The rod of a robot's spring balancer ends in an eye with a spherical roller bearing. The eye is open on one side, and this part closes it. It keeps the bearing in place, the grease in and the hose water out.

Datum is the side face of the bearing's outer ring, which is 90 mm across and about 76 mm inside. From there the eye's bore, 89.99 mm, runs on for 14.5 mm to the eye's outer face. A lug of the arm passes 4 mm beyond that face.

A 50 mm shaft goes through the middle and rocks slowly. Its bought seal, 50 × 68 × 8 mm, must sit in your part.

The rod's pull of 61 kN goes through the bearing and not through the cover, which sees only light side pushes. 300 a year.

With only 4 mm to the lug there is no room for a flange or screw heads, so the cover is a plain ring pressed into the bore. It is 90.02 mm across, 0.03 over the bore, and 14.5 mm long, so it ends flush with the eye.

A press fit alone won't keep water out for years. The inner 4 mm are therefore stepped down to 85 mm. Together with the bearing ring and the bore, the step forms a groove for an O-ring of 3 mm cord, and no groove has to be cut. The face that is left still bears on the outer ring, between 76 and 85 mm.

The bore is 68 mm right through, for the shaft seal. Steel C45, turned from tube, keeps its press fit in the iron eye when both grow warm. Chamfers at both ends lead the ring and the seal in.

The model, in CadQuery:

```python
"""Eye cover."""

import cadquery as cq

EYE_COVER_SECTION = [(34, 0), (42.5, 0), (42.5, 4), (44.5, 4), (45.01, 5), (45.01, 14), (44.5, 14.5), (34.5, 14.5), (34, 13.5)]

result = cq.Workplane("XZ").polyline(EYE_COVER_SECTION).close().revolve(360, (0, 0, 0), (0, 1, 0))
```
